The thumb of a prosthetic hand is a flat metal core that swings 43° on a fixed pin between two ears. It needs a bearing that also sets its place along the pin. Measure from the inner face of the far ear.

- Pin: hardened steel, 4 mm.
- Near ear: inner face at 10.5 mm. The far ear is a deep sheet-metal crank and may be 0.45 mm out of place.
- Core: 3 mm thick, from 7.3 to 10.3 mm, with a 6 mm reamed hole. It must not move on the bearing.
- Load: up to 420 N across the pin. It is the sum, at an angle, of the grip's 126 N at the core and the thumb link's 315 N, which acts 3 mm beside the core, toward the far ear, and tries to tilt it.
- Greased, under a glove; 200 a year.

Brass C360 runs well on a hard pin and turns quickly. Over the full length the mean pressure is 420/(4 × 9.9) = 10.6 MPa. The grip acts 3.35 mm from the sleeve's middle and the link 0.35 mm, so the load sits up to (126 × 3.35 + 315 × 0.35)/420 = 1.3 mm off it, and the pressure at the near end rises to 10.6 × (1 + 6 × 1.3/9.9) = 19 MPa. That is still mild for a slow swing.

The core sits near one end of the gap and is pulled sideways, so a short bush would let it tilt. The sleeve instead fills nearly the whole gap, 9.9 of 10.5 mm. The 0.6 mm of end room is there for the cranked ear: at 0.45 mm out of place it still doesn't pinch the thumb.

The seat is 6.02 mm, a press fit in the core's hole, and 3.1 mm long. Next to it a 7 mm collar, 6.8 mm long, gives the core a shoulder and sets its height. The bore is 4.05 mm, and the outer edges have small lead-ins for pressing.

The part in CadQuery (millimetres):

```python
"""Thumb sleeve. The pin runs along z, and the far ear's inner face is at z = 8.7."""

import cadquery as cq

PRESS = 0.02  # the seat's diameter is so much over the core's hole
LEAD_IN = 0.3
NEAR_Z = 23
FAR_Z = -5
NEAR_CRANK = (58, 6, -13, (0, 0), (1.5, 1), 35, -3.8)
FAR_CRANK = (42, 6, -19, (4, 6), (8.5, 5), 55, 13.7)  # only the last figure of each crank is used here: its ear's offset from the plate
PIVOT_D = 4
PIVOT_PLAY = 0.05
INDEX_Z = 16
THUMB_SLEEVE_D, THUMB_COLLAR_D, END_PLAY = 6, 7, 0.1
FAR_EAR_ROOM = 0.5  # under the thumb's sleeve: the brake holds the deep crank to 0.45


def sleeve_outside(seat, foot, collar, shoulder, top):
    r = (seat + PRESS) / 2
    return [(collar / 2 - LEAD_IN, foot), (collar / 2, foot + LEAD_IN), (collar / 2, shoulder), (r, shoulder), (r, top - LEAD_IN), (r - LEAD_IN, top)]


FAR_EAR_Z, NEAR_EAR_Z = FAR_Z + FAR_CRANK[-1], NEAR_Z + NEAR_CRANK[-1]  # their inner faces
THUMB_SLEEVE = sleeve_outside(THUMB_SLEEVE_D, FAR_EAR_Z + FAR_EAR_ROOM, THUMB_COLLAR_D, INDEX_Z, NEAR_EAR_Z - END_PLAY)
SLEEVE_BORE = PIVOT_D + PIVOT_PLAY

result = (
    cq.Workplane("XZ")
    .polyline([*THUMB_SLEEVE, (SLEEVE_BORE / 2, THUMB_SLEEVE[-1][1]), (SLEEVE_BORE / 2, THUMB_SLEEVE[0][1])])
    .close()
    .revolve(360, (0, 0, 0), (0, 1, 0))
)
```
